Both drive wheels of a cleaning robot hang on trailing arms, and one shaft right across the frame carries the two arms. All sizes are along the shaft from the robot's midline, the same to left and right.

- Frame rails: 3 mm sheet from 120 to 123 mm, with 12.2 mm holes.
- Arms: two flanged plain bushes each, 12 mm bore; over the flanges an arm reaches from 123.5 to 166.5 mm. It swings by 7° down and 4° up and must not wander outward.
- Bending at the rail's outer face: up to 24 N m, at the motors' peak torque.
- The shaft goes in from one side, through both rails.
- Wheel spray, detergent and grit reach it.
- A floor sensor beside the shaft's end leaves room up to 199 mm.

The shaft sees bending and water, so I use bright bar of stainless 303, which also turns well. At the rail the section is 11.95 mm across: 24,000 / (π × 11.95³ / 32) = 143 MPa, below the roughly 190 MPa at which even soft 303 yields.

The middle keeps the bar's own 12 mm and needs no machining. From 121 mm outward, which is inside the rail, each end is turned to 11.95 mm, so that the bushes swing freely.

A groove for a 9 mm retaining clip starts at 167 mm. Between rail and clip there are 44 mm for an arm of 43, so each arm has 1 mm of end play while the shaft is centred. Only the clips hold the shaft lengthways, so it can slide 1 mm either way, and one arm can then have all 2 mm. That is why the turned ends start at 121 mm: the 12 mm middle then reaches 122 mm at most, 1 mm short of the rail's outer face. If they started at that face, at 123 mm, the middle could come 1 mm out of the rail and enter a bush of the same 12 mm bore, with no clearance. The groove lies outside the arm, where the shaft no longer bends.

The ends stop at 171 mm with a 0.8 mm chamfer, which leads the shaft through rails and bushes. Both ends are alike.

The model, in build123d:

```python
"""Cross shaft."""

from build123d import *

UP = (0, 0, 1)
SHAFT_D, SHAFT_HALF, JOURNAL_D, JOURNAL_Y, CLIP_Y = 12, 171, 11.95, 121, 167  # the journals start inside the rails, as the shaft can slide by 1


def profile(*corners):
    """A closed outline through corners (u, v) or (u, v, radius)."""
    with BuildSketch() as sketch:
        with BuildLine():
            Polyline(*[corner[:2] for corner in corners], close=True)
        make_face()
        for u, v, radius in [corner for corner in corners if len(corner) > 2 and corner[2] > 0]:
            fillet(sketch.vertices().sort_by_distance((u, v, 0))[0], radius)
    return sketch.sketch


def mirrored(*half):
    """The corners of an outline that is symmetric about v = 0, from its upper half."""
    return (*half, *[(u, -v, *radius) for u, v, *radius in reversed(half)])


def turned(*corners, way=UP, mode=Mode.ADD):
    """Revolves corners (radius, distance along the axis) about an axis through the origin."""
    axis = Plane((0, 0, 0), z_dir=way)
    revolve(Plane((0, 0, 0), x_dir=axis.x_dir, z_dir=-axis.y_dir) * profile(*corners), Axis((0, 0, 0), way), mode=mode)


CLIP_GROOVE = (9, 1.15)  # DIN 6799 9

r, groove, width = JOURNAL_D / 2, CLIP_GROOVE[0] / 2, CLIP_GROOVE[1]
end = [(SHAFT_D / 2, JOURNAL_Y), (r, JOURNAL_Y), (r, CLIP_Y), (groove, CLIP_Y), (groove, CLIP_Y + width), (r, CLIP_Y + width), (r, SHAFT_HALF - 0.8), (r - 0.8, SHAFT_HALF), (0, SHAFT_HALF)]
with BuildPart() as shaft:
    turned(*mirrored(*end))

result = shaft.part
```
